- Holds a ten-way snap-in socket inside a lid, mouth down, so that the lid's cable can be unplugged by hand from below and the lid taken off with its shell closed.
- Datum: upper face of the lid's 2 mm steel floor, at the rear edge of a 44 mm wide window in it.
- The socket's axis is 12 mm ahead of that edge, over the window. It snaps into 2 mm sheet; its body is 16 x 8 and its flange 20 x 10. The plug's latch is pressed on the rear side, by a pad that stands 5.5 mm behind the axis.
- With its plug latched, it reaches 18 mm below the face it sits on. A rubber grommet's top lies 7.5 mm below the datum, and the plug must not touch it when the lid is shut.
- The lid's ceiling is 36.5 mm up, and wires leave the socket upward.
- Behind the window, 20 mm of floor is free.
- Hand force on the plug: 50 N up or down.
- 150 a year, dry.

The plug's length sets the height. With the shelf's upper face at 16.5 mm, the latched plug ends 1.5 mm below the datum. It stays within the thickness of the lid's floor and 6 mm clear of the grommet, and 20 mm remains above the shelf for the socket's body and its wires.

A Z-shaped strip does this: 2 mm DC01, 32 wide, laser-cut and folded twice. The foot runs 16 mm back onto the free floor, flat for spot welds; the shelf reaches 20 mm forward over the window, which leaves the fingers 14 mm at each end of the plug.

The latch is out of a thumb's reach, though: only 6.5 mm lies between its pad and the upright, and the floor's edge is as near. So the need to unplug the lid by hand is not met. A lower shelf doesn't cure this. It would have to drop 4.5 mm to bring the whole pad below the floor, and the plug's wires, in rows 12 mm long, would have only 1.5 mm in which to draw together into the grommet's 7 mm bore. Nor can the floor be cut back far enough, as the bowl's seal bears on it 5 mm behind the edge.

The cure is a socket and plug of the same size that latch at the ends, where the 14 mm are. The brief sets the latch at the rear, so this choice is the lead engineer's, and the shelf must not be made before it. No such pair is chosen yet, and the model is drawn for the one that latches at the rear.

The 16.6 x 8.6 cut-out leaves 7.7 mm of metal on each side and keeps 5.7 mm from the bend, so the fold doesn't pull it out of shape.

A 50 N push, about 13 mm from the upright, bends it with 650 N mm: 650 / (32 x 4 / 6) = 30 MPa. A push up also lifts the foot against its welds. With these in the middle of its flat, 10 mm behind the datum, the lever is 22 mm: 1,100 N mm and 52 MPa, which soft sheet carries easily.

CAD program (build123d, mm):

```python
"""Connector shelf. It holds the lid's socket over the window."""

from build123d import *

WALL_T, WALL_BEND = 2, 2
GROMMET = (0, -149)
WINDOW_Y = -137
SHELF_W, SHELF_H, SHELF_REACH, SHELF_FOOT = 32, 14.5, 20, 16
LID_PLUG = (16, 8, 8)


def outline(corners, plane=Plane.XY):
    """A sketch through corners (u, v); a third number rounds that corner, or chamfers it if negative."""
    turning = sum(a[0] * b[1] - a[1] * b[0] for a, b in zip(corners, corners[1:] + corners[:1]))
    with BuildSketch(plane) as sketch:
        Polygon(*[c[:2] for c in (corners if turning > 0 else corners[::-1])], align=None)
        for u, v, size in (c for c in corners if len(c) > 2):
            corner = sketch.vertices().sort_by_distance((u, v, 0))[0]
            fillet(corner, size) if size > 0 else chamfer(corner, -size)
    return sketch.sketch


def folded(path, t, r, plane=Plane.XY):
    """The section of a sheet, t thick to the left of path, with bends of inside radius r."""
    points = [Vector(p) for p in path]
    ways = [(b - a).normalized() for a, b in zip(points, points[1:])]
    near, far = [], []
    for p, a, b in zip(points, ways[:1] + ways, ways + ways[-1:]):
        q = p + (a + b).rotate(Axis.Z, 90) * (t / (1 + a.dot(b)))
        turn = a.cross(b).Z
        radii = [(), ()] if abs(turn) < 1e-6 else [(r + t,), (r,)] if turn > 0 else [(r,), (r + t,)]
        near.append((p.X, p.Y, *radii[0]))
        far.append((q.X, q.Y, *radii[1]))
    return outline(near + far[::-1], plane)


def top(z):
    return Plane.XY.offset(z)


with BuildPart() as shelf:
    extrude(folded([(-SHELF_REACH, SHELF_H), (0, SHELF_H), (0, 0), (SHELF_FOOT, 0)], WALL_T, WALL_BEND, Plane.YZ), SHELF_W / 2, both=True)
    with BuildSketch(top(SHELF_H)), Locations((0, GROMMET[1] - WINDOW_Y)):
        RectangleRounded(LID_PLUG[0] + 0.6, LID_PLUG[1] + 0.6, 0.5)
    extrude(amount=WALL_T, mode=Mode.SUBTRACT)

result = shelf.part
```
